A spray robot's slide runs on two round guide bars held between two end plates. Design the piece that closes each bar end and pulls the bar home. Take the bar's axis and the plate's outer face as datum. The bar has a 30 mm journal in a through bore, and the journal ends 0.75 mm below the face. Its end is tapped M12, 28 mm deep. A 38.1 mm shoulder on the bar meets the plate from inside. The bore carries all side load; drag along the bar stays under 200 N. At the rear plate, the corner of a sheet-metal lug lies 31.4 mm from the axis. The ends are in sight and get agent mist. We need 1,440 a year.

The cap has to bridge a 30 mm bore and draw the bar's shoulder against the plate, so a plain disc with one central screw does it. It is turned from mild steel bar and painted with the plates.

The diameter is 57 mm. That gives a ring 13.5 mm wide on the plate round the bore, and leaves almost 3 mm to the lug's corner at the rear. The inner face is flat, with no spigot: the journal stops 0.75 mm short, so the cap seats on the plate and the screw's pull goes into the shoulder.

At 9 mm thick, with a 13.5 mm clearance hole, an M12 x 35 screw still has 25 mm in the bar, about two diameters. A 3 mm chamfer takes the sharp edge off the outer rim.

The model, in CadQuery:

```python
"""Bar cap."""

import cadquery as cq

CLEAR = {4: 4.5, 5: 5.5, 6: 6.6, 8: 9, 10: 11, 12: 13.5, 14: 15.5}
BAR_CAP_D, BAR_CAP_T, BAR_CAP_EDGE = 57, 9, 3

result = (
    cq.Workplane("XY")
    .circle(BAR_CAP_D / 2)
    .circle(CLEAR[12] / 2)
    .extrude(BAR_CAP_T)
    .faces(">Z")
    .edges(cq.selectors.RadiusNthSelector(-1))
    .chamfer(BAR_CAP_EDGE)
)
```
